- Joins the base plate of a small quadcopter to a propeller guard above it, and passes the guard's knocks into the plate.
- Distance between plate and guard: 19 mm.
- An M3 x 8 screw enters from each end: from below through 3 mm of plate, from above through 2.4 mm of guard.
- The outer face of the fuselage skin is 4 mm from the post's axis; at least 1 mm of skin must remain, with room for the post to slip in.
- Worst load: 775 N of pull, when 50 N on the guard's rim levers on one screw.
- Indoor use, some dust.
- 1,200 a year.

Pull and the thin skin beside the post settle this piece. A 5 mm round with 0.3 mm of play leaves 1.2 mm of skin. Around an M3 thread it still has π/4 x (5² − 3²) = 12.6 mm² of metal. In 6061-T6 that yields at about 3,400 N, over four times the load.

It is turned from drawn bar of its own diameter, so only the ends are faced, to 19 mm. A 2.5 mm hole runs right through, which serves as the tapping drill for both ends. Each thread is 7 mm deep; the screws enter 5 and 5.6 mm and cannot bottom. Both ends have a 0.3 mm chamfer. The posts are tumbled and black anodised.

The part in CadQuery (millimetres):

```python
"""Standoff."""

import cadquery as cq

PLATE_Z, PLATE_T = 39.5, 3
DECK = PLATE_Z + PLATE_T
GUARD_Z = 61.5
POST_D = 5
POST_H, POST_THREAD, POST_CORE, POST_CHAMFER = GUARD_Z - DECK, 7, 2.5, 0.3   # M3 at both ends

post = (
    cq.Workplane("XY")
    .circle(POST_D / 2)
    .extrude(POST_H)
    .edges("%CIRCLE")
    .chamfer(POST_CHAMFER)
    .faces(">Z")
    .workplane()
    .hole(POST_CORE)
    .faces(">Z")
    .workplane()
    .hole(3, POST_THREAD)
    .faces("<Z")
    .workplane()
    .hole(3, POST_THREAD)
)

result = post
```
